One finger presses this part down and pulls the dust drawer out of a robot vacuum. Origin: lower edge of the robot's fixed strike, centreline, on its front face; y forward, z up. The drawer leaves toward -y.

The latch slides vertically in a chamber in the drawer, 39.4 wide, front wall at y 14.8. The rear opening is 34.6 wide, z -30.8 to -7.3, its inner face, curved like the skin, at about y 0.4 beside the opening. The curved skin outside is at y -2.6. The roof, z -2.3 to -0.3, has a slot 16.6 wide, y 0 to 6.

A coil spring, 5.8 mm inside, stands at y 4 and pushes up with 3 N where its top is at z -26.3. Stroke is 4.5 mm. The latch must catch by itself when the drawer is pushed home, and hold a 50 N tug. Make 50,000 a year, for dusty rooms.

The finger should press and pull in one grip, so the latch is a cup, moulded in ABS and drawn along its depth. It is 34 wide and 19 high; with the 4.5 mm stroke it just fills the opening. The hollow is about 15 mm deep, enough for a fingertip.

A wider plate, 38.4 mm across, runs behind the opening and keeps the latch in. A 4 mm spigot below centres the spring.

The catch, 16 wide and 5.5 thick, passes the roof's slot and stands 2.7 mm above the strike's lower edge. Pressed, it clears that edge by 1.8 mm and still reaches 0.5 mm into the slot, which lets it move back only 0.2 mm. A catch 0.7 mm lower would drop 0.2 mm below the slot at full stroke. The pulling finger could then draw the latch back about 0.6 mm, until the plate meets the wall, and once let go the catch would hang under the roof and miss the strike. A 32 degree ramp on its front begins 0.3 mm below the edge, so the closing drawer presses the latch down by itself.

In a 50 N tug the catch's front bears on the edge of the roof's slot, so the lever from strike to roof is only about 2.6 mm: 50 x 2.6 / 81 mm³ = 1.6 MPa, which is little for ABS.

The model, in build123d:

```python
"""Bin latch. A finger cup that is pressed down; its catch has a ramp in front.

Drawn from the robot's centre at floor level: the brief's origin, on the strike, is at (0, -156.35, 68.3) here."""

from math import cos, radians, sin, tan
from build123d import *

DRAFT = 0.6
THIN = 1.8
BIN_R = 159.8
LATCH_X = 17
LATCH_Z = 42
LATCH_TOP = 61
LATCH_Y = -152.3
CATCH_Y = -156.1
CATCH_X = 8
RAMP_Y = -150.6
CATCH_TOP = 71  # fully pressed, the catch still stands 0.5 in the roof's slot
RAMP_ANGLE = 32
LATCH_WAY_X = 19.7
LATCH_WAY_Y = -141.5


def polar(r, angle, centre=(0, 0)):
    return (centre[0] + r * cos(radians(angle)), centre[1] + r * sin(radians(angle)))


def rect(x0, x1, y0, y1, r=0):
    with BuildSketch() as sketch:
        with Locations(((x0 + x1) / 2, (y0 + y1) / 2)):
            RectangleRounded(abs(x1 - x0), abs(y1 - y0), r) if r else Rectangle(abs(x1 - x0), abs(y1 - y0))
    return sketch.sketch


def outline(points):
    """A polygon; a third number rounds that corner."""
    if sum(a[0] * b[1] - a[1] * b[0] for a, b in zip(points, [*points[1:], points[0]])) < 0:
        points = points[::-1]
    with BuildSketch() as sketch:
        Polygon(*[p[:2] for p in points], align=None)
        for p in points:
            if len(p) > 2:
                fillet(sketch.vertices().sort_by_distance((*p[:2], 0))[0], p[2])
    return sketch.sketch


def prism(sketch, start, end, lean=DRAFT, plane=Plane.XY):
    """A sketch, or a list of them, extruded from start to end along the plane's normal, narrowing by its draft."""
    base, solids = plane.offset(start), []
    for face in [f for s in (sketch if isinstance(sketch, list) else [sketch]) for f in s.faces()]:
        with BuildPart() as tool:
            extrude(base * face, amount=end - start, dir=plane.z_dir)
            if lean:
                draft([f for f in tool.faces() if abs(f.normal_at().dot(plane.z_dir)) < 0.5], base, lean if end > start else -lean)
        solids += tool.solids()
    return Part(solids)


def lathed(profile, centre=(0, 0), start=0, arc=360):
    """A profile of (r, z) revolved about an upright axis."""
    with BuildPart() as tool:
        revolve(Plane((*centre, 0), x_dir=(*polar(1, start), 0), z_dir=(*polar(1, start - 90), 0)) * outline(profile), Axis((*centre, 0), (0, 0, 1)), arc)
    return tool.part


def pad(sketch, start, end, lean=DRAFT, plane=Plane.XY):
    add(prism(sketch, start, end, lean, plane).solids())


def pocket(sketch, start, end, lean=DRAFT, plane=Plane.XY):
    add(prism(sketch, start, end, lean, plane).solids(), mode=Mode.SUBTRACT)


def spin(profile, centre=(0, 0), start=0, arc=360, mode=Mode.ADD):
    add(lathed(profile, centre, start, arc), mode=mode)


def corners(shape, inside=True):
    """The edges at which two faces meet in a sharp inside corner, or else in an outside one."""
    normals, found = {}, ShapeList()
    for face in shape.faces():
        for edge in face.edges():
            normal = face.normal_at(edge @ 0.5)
            if edge in normals and normal.get_angle(normals[edge]) > 5 and (normal.cross(normals[edge]).dot(edge % 0.5) < 0) == inside:
                found.append(edge)
            normals[edge] = normal
    return found


ACROSS = Plane.YZ  # sketches in (y, z), extruded along x
ALONG = Plane.XZ  # sketches in (x, z), extruded along -y

face, back = BIN_R - 1.2, -LATCH_WAY_Y + 0.4
cup = rect(-LATCH_X, LATCH_X, LATCH_Z, LATCH_TOP, 1)
crest, rise = CATCH_Y + 0.7, tan(radians(RAMP_ANGLE))
with BuildPart() as latch:
    pad(cup, -LATCH_Y, face, plane=ALONG)
    pad(cup, -LATCH_Y, back, plane=ALONG)
    pad(rect(-LATCH_WAY_X + 0.5, LATCH_WAY_X - 0.5, LATCH_Z + 2, LATCH_TOP - 2), -LATCH_Y, -LATCH_Y + 3, 0, ALONG)
    for end in (CATCH_Y, RAMP_Y):
        pad(rect(-CATCH_X, CATCH_X, LATCH_TOP - 1, CATCH_TOP), -LATCH_Y, -end, plane=ALONG)
    pocket(outline([(crest - 1, CATCH_TOP + rise), (RAMP_Y + 0.1, CATCH_TOP + rise), (RAMP_Y + 0.1, CATCH_TOP - (RAMP_Y + 0.1 - crest) * rise)]), -LATCH_X, LATCH_X, 0, ACROSS)
    pocket(rect(-LATCH_X + THIN, LATCH_X - THIN, LATCH_Z + THIN, LATCH_TOP - 1.4, 1.2), face, back + THIN, 1, ALONG)
    fillet(corners(latch.part).filter_by(lambda edge: abs((edge @ 0.5).Y + back + THIN) < 1e-3), 0.8)
    spin([(0, LATCH_Z + 1), (2, LATCH_Z + 1), (2, LATCH_Z - 2), (1.4, LATCH_Z - 3), (0, LATCH_Z - 3)], (0, LATCH_Y))

result = latch.part
```
